Wanted: the outer plate of a cable entry on a servo motor, 6,000 a year. It pushes two rubber cones into their seats, so that they seal and hold the cables against a pull of 80 N each.

The datum is the middle of the outlet face, which is 55.8 mm wide and 21.5 mm high; x runs across and z outward. The cables are 15 mm across at x = 6.5 and 9 mm at x = -10.5. At the face, their rubber cones measure 18.9 and 12.9 mm outside. Both hang on a rubber web 1 mm thick that covers the face, except for open slots 6.6 mm wide round the screws. The web must not be crushed. M3 through threads 5.7 mm long lie at x = ±24, level with the cables. The site is dusty and hosed down.

Two screws 48 mm apart must press evenly on rubber that lies between them, so stiffness decides the shape. The plate is 5 mm thick. Round each cable a collar rises another 3.5 mm, and a web joins the two. The collars also lengthen the guide for each cable to 8.5 mm.

The holes narrow outward, from 16.4 to 15.4 mm for the large cable. At the rubber this leaves a ring (18.9 - 16.4)/2 = 1.2 mm wide to push the cone, and outside only 0.2 mm of play a side. The taper is also the draft of the die.

Round each screw a stop 6.4 mm across and 1 mm high passes through the slot in the rubber and meets the outlet face. The cones thus always go in to the same depth and the web keeps its thickness. All holes are cast, so the A380 casting needs only tumbling and paint.

The model, in OpenSCAD:

```openscad
// Entry plate. Drives both rubber cones home; the collars stiffen it and guide the cables.
//
// z = 0 is the back of the plate, 1 mm outside the outlet face; the stops reach down to the face at z = -1.

$fn = 96;
eps = 0.01;

CLEARANCE = 3.4;  // M3
BOX_W = 56;
STEP = 0.2;  // by which the outlet face is narrower than the motor's terminal box
GASKET_GAP = 1;
OUTLET_W = BOX_W - STEP;
OUTLET_H = 21.5;
OUTLET_R = 4;
ENTRY_T = 5;
ENTRY_SCREW_X = 24;
ENTRY_STOP_D = 6.4;
COLLAR_H = 3.5;
COLLAR_WALL = 2.1;
ENTRIES = [[15, 6.5], [9, -10.5]];  // diameter and place of the screened cables 4G2.5 + 1 pair and 5 pairs
CABLE_PLAY = 0.4;
PLATE_DRAFT = 2.5;
COLLAR_DRAFT = 6;
CABLE_DRAFT = 3.5;
EDGE_R = 0.8;

function slope(length, angle) = length * tan(angle);

ENTRY_HOLES = [[-ENTRY_SCREW_X, 0], [ENTRY_SCREW_X, 0]];

large_x = ENTRIES[0][1];
small = ENTRIES[1][0];
small_x = ENTRIES[1][1];
high = ENTRY_T + COLLAR_H;

// one drafted corner of the plate, its top edge rounded
module corner() {
    arc_z = ENTRY_T - EDGE_R;
    arc_x = OUTLET_R - slope(arc_z, PLATE_DRAFT) - EDGE_R / cos(PLATE_DRAFT);
    steps = 12;
    rotate_extrude()
        polygon(concat(
            [[0, 0], [OUTLET_R, 0]],
            [for (i = [0:steps])
                let (a = PLATE_DRAFT + (90 - PLATE_DRAFT) * i / steps)
                [arc_x + EDGE_R * cos(a), arc_z + EDGE_R * sin(a)]],
            [[0, ENTRY_T]]
        ));
}

module base() {
    hull()
        for (x = [-1, 1], y = [-1, 1])
            translate([x * (OUTLET_W / 2 - OUTLET_R), y * (OUTLET_H / 2 - OUTLET_R), 0])
                corner();
}

module collar(d) {
    r = d / 2 + COLLAR_WALL;
    translate([0, 0, ENTRY_T - eps])
        cylinder(h = COLLAR_H + eps,
                 r1 = r + slope(eps, COLLAR_DRAFT),
                 r2 = r - slope(COLLAR_H, COLLAR_DRAFT));
}

// the web between the collars
module web() {
    low_y = small / 2 + slope(eps, COLLAR_DRAFT);
    high_y = small / 2 - slope(COLLAR_H, COLLAR_DRAFT);
    translate([small_x, 0, 0])
        rotate([90, 0, 90])
            linear_extrude(large_x - small_x)
                polygon([[-low_y, ENTRY_T - eps], [low_y, ENTRY_T - eps],
                         [high_y, high], [-high_y, high]]);
}

// conical hole of height h, carried on past both ends
module bore(h, r1, r2) {
    widen = eps * (r1 - r2) / h;
    translate([0, 0, -eps])
        cylinder(h = h + 2 * eps, r1 = r1 + widen, r2 = r2 - widen);
}

difference() {
    union() {
        base();
        for (e = ENTRIES)
            translate([e[1], 0, 0])
                collar(e[0]);
        web();
        for (p = ENTRY_HOLES)
            translate([p[0], p[1], -GASKET_GAP])
                cylinder(h = GASKET_GAP + eps, d = ENTRY_STOP_D);
    }
    for (e = ENTRIES)
        translate([e[1], 0, 0])
            bore(high, (e[0] + CABLE_PLAY) / 2 + slope(high, CABLE_DRAFT), (e[0] + CABLE_PLAY) / 2);
    for (p = ENTRY_HOLES)
        translate([p[0], p[1], -GASKET_GAP])
            bore(GASKET_GAP + ENTRY_T, CLEARANCE / 2 + 0.3, CLEARANCE / 2 - 0.05);
}
```
